Close the outer end of the barrel at a welding robot's wrist, so that spatter and fingers stay away from two belt pulleys. Fitters take the cover off to inspect the belts and pulleys.

Zero is the barrel's end face; depths go inward. The barrel is 100 mm outside and 82 in the bore, with four M3 threads on a 91 mm circle, at 45° to the arm. The outer pulley, 42 across, ends at depth 6. The belts enter through the side of the bore, by a passage that begins at depth 3.5. Nothing limits the height outside, though less catches less. There is no load but knocks. 800 a year, painted like the arm.

A round cover with a locating rim is lathe work, and 800 a year wouldn't repay a die. I turn it from 6061, which is light at the end of an arm.

It is 99 mm across, just inside the barrel's edge. A rim of 81.8 mm centres it in the 82 mm bore. The rim is 2 mm long, which stops 1.5 mm short of the belts' passage. Inside the rim the cap is hollowed 1 mm past the joint, so the pulley has 7 mm of air.

The four M3 heads sit on 2.5 mm of metal in 6 mm counterbores and stand 1 mm above the 4.5 mm face. A low crown rises to 8 mm in the middle. The outer edge is bevelled, so that it doesn't hook on a clamp. It is painted, with the seats masked.

The model, in build123d:

```python
"""Bend cap."""

import math
from dataclasses import dataclass
from types import SimpleNamespace as Sizes
from build123d import *

RIGHT = (1, 0, 0)
BACK = (0, 1, 0)
UP = (0, 0, 1)
LEAD_IN = 0.6
PITCH = {3: 0.5, 4: 0.7, 5: 0.8, 6: 1, 8: 1.25, 10: 1.5, 12: 1.75, 15: 1, 16: 2}
CLEAR = {3: 3.4, 4: 4.5, 5: 5.5, 6: 6.6, 8: 9, 10: 11, 12: 13.5, 16: 18}
SLOT_TRAVEL = 0.75  # of two dowels, the second stands in a slot that points at the first and leaves it so much room each way
NOTCH_W = 3
BARREL_D = 100
BARREL_PCD = 91
WAVE_5 = Sizes(flange=80, output=60, pcd=74, out_pcd=50, thick=12, shaft=25, screws=8)


def facing(way, at=(0, 0, 0)):
    """The plane through a point that looks one way."""
    return Plane(at, x_dir=UP if way[0] and way[1] else BACK if way[0] else RIGHT, z_dir=way)


def toward(way, at=(0, 0, 0), turn=0):
    """The place of a piece whose own z axis points that way."""
    return facing(way, at).location * Rot(0, 0, turn)


def polar(r, angle):
    return r * math.cos(math.radians(angle)), r * math.sin(math.radians(angle))


def spots(way, at, points):
    return [tuple(facing(way, at).from_local_coords(p)) for p in points]


def ring(way, at, pcd, count, start=0):
    return spots(way, at, [polar(pcd / 2, start + 360 * k / count) for k in range(count)])


def rounded(corners):
    """A flat face through corners (u, v) or (u, v, radius)."""
    turns = []
    for before, corner, after in zip([corners[-1], *corners], corners, [*corners[1:], corners[0]]):
        here, r = Vector(corner[:2]), sum(corner[2:])
        a, b = (Vector(before[:2]) - here).normalized(), (Vector(after[:2]) - here).normalized()
        half = math.radians(a.get_angle(b)) / 2
        turns.append([here + a * r / math.tan(half), here + (a + b).normalized() * (r / math.sin(half) - r), here + b * r / math.tan(half)] if r else [here])
    edges = []
    for turn, following in zip(turns, [*turns[1:], turns[0]]):
        if len(turn) == 3:
            edges.append(Edge.make_three_point_arc(*turn))
        edges.append(Edge.make_line(turn[-1], following[0]))
    face = Face(Wire(edges))
    return face if face.normal_at().Z > 0 else rounded(corners[::-1])


def oblong(u0, u1, v0, v1, r=0):
    return rounded([(u0, v0, r), (u1, v0, r), (u1, v1, r), (u0, v1, r)])


def long_hole(width, u0, u1):
    """A slot between two centres on the u axis."""
    r = width / 2
    return Face(Wire([Edge.make_three_point_arc((u0, r), (u0 - r, 0), (u0, -r)), Edge.make_line((u0, -r), (u1, -r)),
                      Edge.make_three_point_arc((u1, -r), (u1 + r, 0), (u1, r)), Edge.make_line((u1, r), (u0, r))]))


def prism(plane, face, start, end):
    return Solid.extrude(plane.offset(start) * face, plane.z_dir * (end - start))


def turned(profile, way=UP, at=(0, 0, 0)):
    """A body of revolution from points (diameter, height) or (diameter, height, radius)."""
    section = Plane.XZ * rounded([(p[0] / 2, *p[1:]) for p in profile])
    return toward(way, at) * Solid.revolve(section, 360, Axis.Z)


@dataclass
class Cut:
    """A machined feature. It opens toward way at each point of at, and goes depth into the metal."""
    kind: str  # face, pocket, backface, bore, seat (a bore that fits), spot (a flat-bottomed drilling), slot (for a dowel), notch, drill, ream or tap
    name: str
    way: tuple
    at: list
    size: object  # a diameter; (width, height, corner radius) for a face or pocket; a slot's width; a notch's run (u, v)
    depth: float = 0
    above: float = 0  # metal that stands over the mouth
    cored: float = 0  # the hole that is there already
    through: bool = False
    lead: float = LEAD_IN

    @property
    def drilled(self):
        return self.depth + (0 if self.through else 3 * PITCH[self.size] if self.kind == "tap" else self.kind == "ream")

    @property
    def pilot(self):
        return self.size - PITCH[self.size] if self.kind == "tap" else round(self.size - 0.2, 1)

    def outline(self):
        w, h, r = self.size
        return oblong(-w / 2, w / 2, -h / 2, h / 2, r)

    def room(self, at):
        d, top, floor = self.size, self.above, -self.depth
        if self.kind in ("face", "pocket"):
            return prism(facing(self.way, at), self.outline(), floor, top)
        if self.kind == "slot":
            return prism(facing(self.way, at), long_hole(d, -SLOT_TRAVEL, SLOT_TRAVEL), floor, top)
        if self.kind == "notch":
            run = Vector(d)
            return prism(Plane(toward(self.way, at, math.degrees(math.atan2(run.Y, run.X)))), long_hole(NOTCH_W, 0, run.length), floor, top)
        wall = [(d, top), (d, floor)]
        if self.kind == "seat" and self.lead:
            wall = [(d + 2 * self.lead, 0), (d, -self.lead), (d, floor)]
        elif self.drilled > self.depth:
            wall += [(self.pilot, floor), (self.pilot, -self.drilled)]
        return turned([(0, wall[0][1]), *wall, (0, wall[-1][1])], self.way, at)


def machine(cuts):
    """Takes the machined features out of the piece being built."""
    for cut in cuts:
        add([cut.room(at) for at in cut.at], mode=Mode.SUBTRACT, clean=False)


def lathe_section(profile):
    with BuildSketch(Plane.XZ) as half:
        Polygon(*[(d / 2, z) for d, z in profile], align=None)
    return half.sketch


CAP_GRIP = 2.5
BEND_CAP = [(WAVE_5.flange + 1.8, -2), (WAVE_5.flange + 1.8, 0), (BARREL_D - 1, 0), (BARREL_D - 1, 3), (BARREL_D - 4, 4.5), (62, 4.5), (52, 8), (0, 8), (0, 1), (74, 1), (74, -2)]


def cap_cuts(pcd):
    holes = ring(UP, (0, 0, CAP_GRIP), pcd, 4, 45)
    return [Cut("bore", "screw heads", UP, holes, 6, above=3.5), Cut("drill", "screws", UP, holes, CLEAR[3], CAP_GRIP, through=True)]


profile = BEND_CAP
cuts = cap_cuts(BARREL_PCD)

with BuildPart() as piece:
    revolve(lathe_section(profile), Axis.Z)
    machine(cuts)

result = piece.part
```
